Pupils carry a small solar panel loose in their schoolbags and use it outdoors for two years; this is its outermost layer on the sunny side. It covers a stack 60 mm square, in which the cells fill 52 x 50.1 mm about the centre, and is bonded by a layer of clear EVA that melts and cures under vacuum at 135 °C. It must let the light through, stand sun, rain and scratches, and not splinter. The rest of the panel leaves 1.3 mm of thickness and 10 g for it. The product is a cheap one, made 50,000 times a year.

Glass is the usual cover for solar cells. Here, 1 mm of it would weigh 60 x 60 x 1 x 0.0025 = 9 g, just within the allowance, but it can splinter in a schoolbag. A 0.2 mm PET film weighs 1 g and bends instead of breaking.

PET keeps its form at 135 °C, while the EVA under it melts. Plain PET yellows and turns brittle in the sun, so this grade has a UV-stable coating. Its matte face makes small scratches less visible.

The film covers the full 60 mm square. That carries it 4 mm or more past the cells on every side, so the bond has a closed border. There are no holes or cut-outs for water to enter.

It is cut from the roll with a steel-rule die. How long the coating lasts outdoors is still to be tested.

The part in FreeCAD (millimetres):

```python
"""Front film."""

import FreeCAD as App
import Part
from FreeCAD import Vector

SIDE = 60
FILM_T = 0.2
length = SIDE
width = SIDE
thickness = FILM_T

result = Part.makeBox(length, width, thickness, Vector(-length / 2, -width / 2, 0))
Part.show(result)
```
